The hydraulic tank of a small crane stands on a flat steel deck and weighs about 280 kg when full. Its walls are 4 mm sheet, 850 × 400 mm outside, and are welded on top of the floor that is wanted here, as is a 3 mm baffle. From the tank's centre, the deck has M12 threads at (±455, ±100) mm and a 60 mm opening at (345, −130) mm. A drain socket with a 31.6 mm body and a 44 mm flange is welded into the floor over that opening. The bolts must be reached from above with the tank in place. The machine travels over rough ground, outdoors; 30 are built a year.

Everything hangs on this plate: the walls stand on it and the four bolts hold it. I take 8 mm S355, twice the wall's thickness, because the ends have to carry the full tank from the bolts while the machine shakes.

The plate is 950 × 416 mm. At each end it runs 50 mm past the wall, which puts the bolt heads out in the open for a socket. Along the sides it stands out only 8 mm, enough for an outside fillet weld. The bolt holes are 13.5 mm, so that a welded tank still finds its threads.

A 32 mm hole takes the body of the drain socket, and the flange covers its edge for the weld. The corners are rounded to 12 mm. It is one flat laser-cut piece with no folds; it is painted after the tank is welded.

The model, in build123d:

```python
"""Oil tank floor."""

import math
from build123d import *

UNITS = {"Engine": ((-950, -30), [(x, y) for x in (-215, 215) for y in (-220, 220)]), "Cooler": ((-950, -520), [(-30, -80), (150, -80)]),
         "Oil tank": ((55, -770), [(x, y) for x in (-455, 455) for y in (-100, 100)]), "Fuel tank": ((120, 570), [(x, y) for x in (-250, 250) for y in (-410, 410)]),
         "Valve bank": ((-610, -200), [(0, -230), (0, 230)]), "Battery": ((-512, -705), [(0, -185), (0, 185)])}
OIL_TANK = (850, 400, 680)
OIL_DRAIN = (345, -130)
ADD = Mode.ADD
CUT = Mode.SUBTRACT
X, Y, Z = Vector(1, 0, 0), Vector(0, 1, 0), Vector(0, 0, 1)


def about(half, middle=0):
    return middle - half, middle + half


def rectangle(u, v, r=0):
    return [(u[0], v[0], r), (u[1], v[0], r), (u[1], v[1], r), (u[0], v[1], r)]


def rounded_path(corners, radii, closed):
    """Lines through the corners, with an arc of the given radius in each."""
    runs = []
    for k, (p, r) in enumerate(zip(corners, radii)):
        if not r:
            runs.append([p])
            continue
        a, b = (corners[k - 1] - p).normalized(), (corners[(k + 1) % len(corners)] - p).normalized()
        half = math.radians(a.get_angle(b)) / 2
        runs.append([p + a * (r / math.tan(half)), p + (a + b).normalized() * (r / math.sin(half) - r), p + b * (r / math.tan(half))])
    edges = []
    for run, following in zip(runs, runs[1:] + runs[:closed]):
        edges += [Edge.make_three_point_arc(*run)] if len(run) == 3 else []
        edges += [Edge.make_line(run[-1], following[0])] if (run[-1] - following[0]).length > 1e-4 else []
    return Wire(edges)


def outline(points):
    """A face through points (u, v) or (u, v, corner radius)."""
    turn = sum(a[0] * b[1] - a[1] * b[0] for a, b in zip(points, [*points[1:], points[0]]))
    points = points if turn > 0 else points[::-1]
    return Face(rounded_path([Vector(p[0], p[1]) for p in points], [p[2] if len(p) > 2 else 0 for p in points], True))


def disc(d, centre=(0, 0)):
    return Face(Wire.make_circle(d / 2, Plane((*centre, 0))))


def slab(axis, span, shape, mode=ADD):
    """Extrudes an outline, or a face, over span along the axis."""
    across, way = {"X": (Plane.YZ.offset(min(span)), X), "Y": (Plane.XZ.offset(-min(span)), Y), "Z": (Plane.XY.offset(min(span)), Z)}[axis]
    extrude(across * (outline(shape) if isinstance(shape, list) else shape), abs(span[1] - span[0]), dir=way, mode=mode)


def rounds(axis, span, d, centres=((0, 0),), mode=ADD):
    slab(axis, span, Sketch([disc(d, c) for c in centres]), mode)


def holes(axis, span, d, centres=((0, 0),)):
    rounds(axis, span, d, centres, CUT)


def plate(axis, span, shape, drilled=(), windows=()):
    """A cut or folded plate with round holes (d, centres) and windows."""
    with BuildPart() as part:
        slab(axis, span, shape)
        for d, centres in drilled:
            holes(axis, span, d, centres)
        for window in windows:
            slab(axis, span, window, CUT)
    return part.part


name = "Oil tank"
size = OIL_TANK
drains = [(32, [OIL_DRAIN])]

reach = [max(half + 8, *(abs(p[k]) + 20 for p in UNITS[name][1])) for k, half in enumerate((size[0] / 2, size[1] / 2))]

result = plate("Z", (0, 8), rectangle(about(reach[0]), about(reach[1]), 12), [(13.5, UNITS[name][1]), *drains])
```
